A toy robot's forearm is a barrel split lengthwise at y 0. This piece is the upper part of the -y half and holds half of the elbow joint. Origin: the elbow ball's centre, z toward the shoulder, in mm.

- Ball 7 on a 4.2 rod. The rod rocks 16° all round and bends 70° toward -x. The ball must not pull out.
- A soft saddle, 6.6 (x) x 4.8 (y), from z -5.4 to -1.6, presses the ball up and needs room to bulge along y.
- The mating half has holes of 1.5, 1.7 deep, at (x, z) -5.6, -3.4 and 4.75, 2.7.
- A sleeve in another colour meets it on a slanted seam through z -2.3, rising 35° toward +x. Its bore is 12 at its floor, at z -9.3, and widens to 12.2 at the top.
- In that bore a peg's head, 7.6 across, turns freely up to z -7.1.
- Barrel: 16 at its widest.
- 200,000 a year.

ABS takes the colour and glues to itself, so the forearm can close round the ball for good. Injection moulding forms everything along y.

The ball's seat has 3.6 radius and is set back, so the ball bears at the mouth. The mouth is about 5.6 across, too small for a 7 mm ball, and flares for the rod's rocking. A notch 4.8 wide toward -x clears the rod as it bends.

Below the seat, a pocket fits the saddle with 0.1 a side, but leaves 0.6 at its end for the rubber to bulge. A floor of 1.2 carries the saddle and parts it from the peg's room, which is 9.2 across and leaves 0.5 above the peg's head.

A spigot of 5.9 radius goes down into the sleeve and gives the glue its area. Two pins, 1.4 across and 1.5 long, align the halves. The skin lies 0.15 below the sleeve's, so a small mismatch doesn't show.

The part in FreeCAD (millimetres):

```python
"""Elbow cup cover."""

import math
import FreeCAD as App
import Part
from FreeCAD import Vector

mould_draft = 1
play = 0.1  # a side, between hard pieces that locate each other
lead_in = 0.3
seat_play = 0.1
elbow_rod_d = 4.2
elbow_ball_d = 7
forearm_top, forearm_belly, wrist_z = 5.5, -2.3, -11.1  # from the elbow ball's centre
forearm_top_r, forearm_r, wrist_r = 5.4, 8, 7.1
seam_z, seam_angle, cuff_proud = -2.3, 35, 0.15
notch_w, elbow_bend, elbow_rock = 4.8, 70, 16
cup_tube_r, cup_room_r, cup_floor_t, cuff_floor_t = 6, 4.6, 1.2, 1.8
cup_pins, cup_pin_d, cup_pin_l = [(-5.6, -3.4), (4.75, 2.7)], 1.4, 1.5
socket_w, socket_l, socket_top, socket_bottom, socket_room = 6.6, 4.8, -1.6, -5.4, 0.6


def sin(angle):
    return math.sin(math.radians(angle))


def cos(angle):
    return math.cos(math.radians(angle))


def tan(angle):
    return math.tan(math.radians(angle))


def leg_of(hypotenuse, other):
    return math.sqrt(hypotenuse ** 2 - other ** 2)


cuff_floor = wrist_z + cuff_floor_t


def bar_y(at, w, h, y0, y1, taper=mould_draft):
    """A rib, pad or pocket along Y, w by h at y0, that narrows on its way to y1."""
    x, z = at
    wires = []
    for y, less in ((y0, 0), (y1, abs(y1 - y0) * tan(taper))):
        a, b = w / 2 - less, h / 2 - less
        wires.append(Part.makePolygon([Vector(x - a, y, z - b), Vector(x + a, y, z - b), Vector(x + a, y, z + b),
                                       Vector(x - a, y, z + b), Vector(x - a, y, z - b)]))
    return Part.makeLoft(wires, True, True)


def turned(*points):
    """A body of revolution about Z through (radius, height) points; its seam is at -Y."""
    corners = [Vector(0, -r, z) for r, z in points]
    face = Part.Face(Part.makePolygon(corners + corners[:1]))
    return face.revolve(Vector(0, 0, 0), Vector(0, 0, 1), 360)


def side_of(at, normal):
    """A block on the side of a plane that its normal points to."""
    block = Part.makeBox(80, 80, 40, Vector(-40, -40, 0))
    block.Placement = App.Placement(at, App.Rotation(Vector(0, 0, 1), normal))
    return block


def arc_about(centre, start, end):
    """The short arc from start to end."""
    middle = (start - centre + end - centre).normalize() * (start - centre).Length
    return Part.Arc(start, centre + middle, end).toShape()


def seat_setback(ball, mouth_d):
    """How far a seat's centre lies behind its ball's: the ball bears at the mouth and is free elsewhere."""
    return leg_of(ball / 2 + seat_play, mouth_d / 2) - leg_of(ball / 2, mouth_d / 2)


def forearm_skin(grow):
    """The barrel about Z, from the centre of the elbow ball."""
    belly = Vector(0, -forearm_r - grow, forearm_belly)
    top = Vector(0, -forearm_top_r - grow, forearm_top)
    bottom = Vector(0, -wrist_r - grow, wrist_z + 0.1)
    tip, foot = Vector(0, 0, forearm_top + 0.1), Vector(0, 0, wrist_z - 0.04)

    def centre_to(end, way):
        """The centre of the arc that leaves the belly up (1) or down (-1) with the mould's draft."""
        inward = Vector(0, cos(mould_draft), -way * sin(mould_draft))
        chord = end - belly
        return belly + inward * (chord.Length ** 2 / (2 * chord.dot(inward)))

    upper, lower = centre_to(top, 1), centre_to(bottom, -1)

    # Round the top corner, between the upper arc and the line to the tip
    fillet_r = 0.7
    upper_r = (belly - upper).Length
    along = (tip - top).normalize()
    inside = top + Vector(0, along.z, -along.y) * fillet_r
    offset = inside - upper
    back = offset.dot(along)
    step = -back - math.sqrt(back ** 2 - offset.Length ** 2 + (upper_r - fillet_r) ** 2)
    centre = inside + along * step
    on_arc = upper + (centre - upper) * (upper_r / (upper_r - fillet_r))
    on_line = top + along * step

    section = Part.Wire([
        arc_about(upper, belly, on_arc),
        arc_about(centre, on_arc, on_line),
        Part.LineSegment(on_line, tip).toShape(),
        Part.LineSegment(tip, foot).toShape(),
        Part.LineSegment(foot, bottom).toShape(),
        arc_about(lower, bottom, belly),
    ])
    return Part.Face(section).revolve(Vector(0, 0, 0), Vector(0, 0, 1), 360)


def above_seam(draft):
    """The room above the slanted seam of the +Y half; the seam rises toward the outside by the draft."""
    return side_of(Vector(0, 0, seam_z), Vector(-sin(seam_angle), -tan(draft), cos(seam_angle)))


def elbow_notch(width):
    """The way of the rod as the elbow bends toward -X."""
    way = Vector(-sin(elbow_bend), 0, cos(elbow_bend))
    up = Vector(cos(elbow_bend), 0, sin(elbow_bend))
    r, drop = width / 2, elbow_rod_d / 2 + 0.02
    a, b, c, d = [Vector(0, y, 0) + up * h for y, h in ((-r, r - drop), (-r - 0.3, 9), (r + 0.3, 9), (r, r - drop))]
    section = Part.Wire([
        Part.LineSegment(a, b).toShape(),
        Part.LineSegment(b, c).toShape(),
        Part.LineSegment(c, d).toShape(),
        Part.Arc(d, up * -drop, a).toShape(),
    ])
    notch = Part.Face(section).extrude(way * 11)
    return notch.common(side_of(Vector(-0.5, 0, 0), Vector(-1, 0, 0)))


def elbow_seat():
    """The ball's hard seat. Its mouth is narrower than the ball, and flares as far as the rod may rock."""
    def mouth(z):
        return (elbow_rod_d / 2 + 0.03) / cos(elbow_rock) + z * tan(elbow_rock)

    lip = elbow_ball_d / 2 * cos(elbow_rock + math.degrees(math.asin((elbow_rod_d + 0.06) / elbow_ball_d)))
    ball = Part.makeSphere(elbow_ball_d / 2 + seat_play, Vector(0, 0, -seat_setback(elbow_ball_d, 2 * mouth(lip))))
    ball = ball.rotated(Vector(0, 0, 0), Vector(0, 0, 1), -90)
    return ball.fuse(turned((0, 0), (mouth(0), 0), (mouth(forearm_top + 1), forearm_top + 1), (0, forearm_top + 1)))


def cup_half():
    """The +Y half of the elbow cup, without its pins."""
    r, end, roof = cup_tube_r, cuff_floor + play, socket_bottom - cup_floor_t
    cup = forearm_skin(-cuff_proud).common(above_seam(mould_draft))
    cup = cup.fuse(turned((0, end - 0.08), (r - 0.1 - lead_in / 2, end + 0.02), (r - 0.1, end + lead_in), (r + 0.01, 2.8), (0, 2.8)))  # spigot
    cup = cup.removeSplitter()
    cup = cup.common(side_of(Vector(0, 0, 0), Vector(0, 1, 0)))
    cup = cup.cut(elbow_seat())
    cup = cup.cut(elbow_notch(notch_w))
    # Pocket for the socket, and room for the head of the wrist peg
    cup = cup.cut(bar_y((0, (socket_top + socket_bottom + play) / 2), socket_w + 2 * play, socket_top + play - socket_bottom,
                        0, socket_l / 2 + socket_room, 0.5))
    cup = cup.cut(turned((0, wrist_z), (cup_room_r, wrist_z), (cup_room_r, roof - 0.08), (0, roof)))
    return cup.removeSplitter()


def make_elbow_cup_cover():
    r = cup_pin_d / 2
    cover = cup_half()
    for x, z in cup_pins:
        pin = turned((0, 0), (r, 0), (r - 0.02, cup_pin_l - lead_in), (r - 0.2, cup_pin_l), (0, cup_pin_l))
        pin.Placement = App.Placement(Vector(x, 0, z), App.Rotation(Vector(0, 0, 1), Vector(0, -1, 0)))
        cover = cover.fuse(pin)
    return cover.removeSplitter().mirror(Vector(0, 0, 0), Vector(0, 1, 0))


result = make_elbow_cup_cover()
Part.show(result)
```
